The rover's two rockers are balanced by a bar that lies across the deck and pivots at its middle. I'd like you to design that bar.

Two clamps with 12.7 mm bores hold it, each 6.35 mm wide, centred 13.47 mm either side of the pivot. At each end a ball joint is fastened with an M4 x 16 screw along the bar's axis. The ball's centre must lie 144.6 mm from the pivot. The ball is 7 mm wide between its faces; the eye round it is 14 mm across and 5.2 mm thick. From 6 mm off the ball's centre the eye thickens toward the link, to a round 7.8 mm shank at 9 mm.

The bar swings 8.8 degrees each way while the links keep nearly straight, and the eyes must not touch it. Each link pulls with up to 30 N, square to the bar. It works outdoors in dry weather. One a year.

The clamps fix the diameter, so I start with 12.7 mm round bar in 6061-T6. Bending is greatest at a clamp's outer edge: 30 N x 128 mm = 3.8 N m. Over a modulus of 201 mm³ that is 19 MPa. Solid bar is chosen for its ends, which can then be tapped directly.

Each ball's inner face sits on the bar's end, so the length is 2 x 144.6 - 7 = 282.2 mm.

The ends need a cone. The eye is thinner than the ball and leaves only 0.9 mm to the bar's end face. A full 12.7 mm end would touch it at under 6 degrees, where it thickens toward its shank, short of the 8.8 degrees needed. Tapered over 5 mm to a 6.4 mm nose, the end stays clear well beyond that.

The M4 threads are 11 mm deep. The screw reaches 9 mm past the ball, so it clamps the ball before it bottoms.

CAD program (CadQuery, mm):

```python
"""Differential bar, along z: one end face is at z = 0, the pivot at z = 141.1."""

import cadquery as cq

TUBE = 12.7
LINK_Y = 144.6
BALL_W = 7
NOSE_D = 6.4
DIFF_BAR_L, BAR_CONE, BAR_THREAD = 2 * LINK_Y - BALL_W, 5, 11


def turned_sketch(profile):
    """A half section from (r, z) points, to revolve about z."""
    return cq.Workplane("XZ").polyline(profile).close()


def tapped_ends(r, length, thread, core, depth):
    """Half section from the axis out and back, for a rod that is tapped at both ends; r: its outline."""
    end = [(0, depth + 3 + 0.3 * core), (core / 2, depth + 3), (core / 2, depth), (thread / 2, depth), (thread / 2, 0), *r]
    return end + [(x, length - z) for x, z in reversed(end)]


profile = tapped_ends([(NOSE_D / 2, 0), (TUBE / 2, BAR_CONE)], DIFF_BAR_L, 4, 3.3, BAR_THREAD)

result = turned_sketch(profile).revolve(360, (0, 0, 0), (0, 1, 0))
```
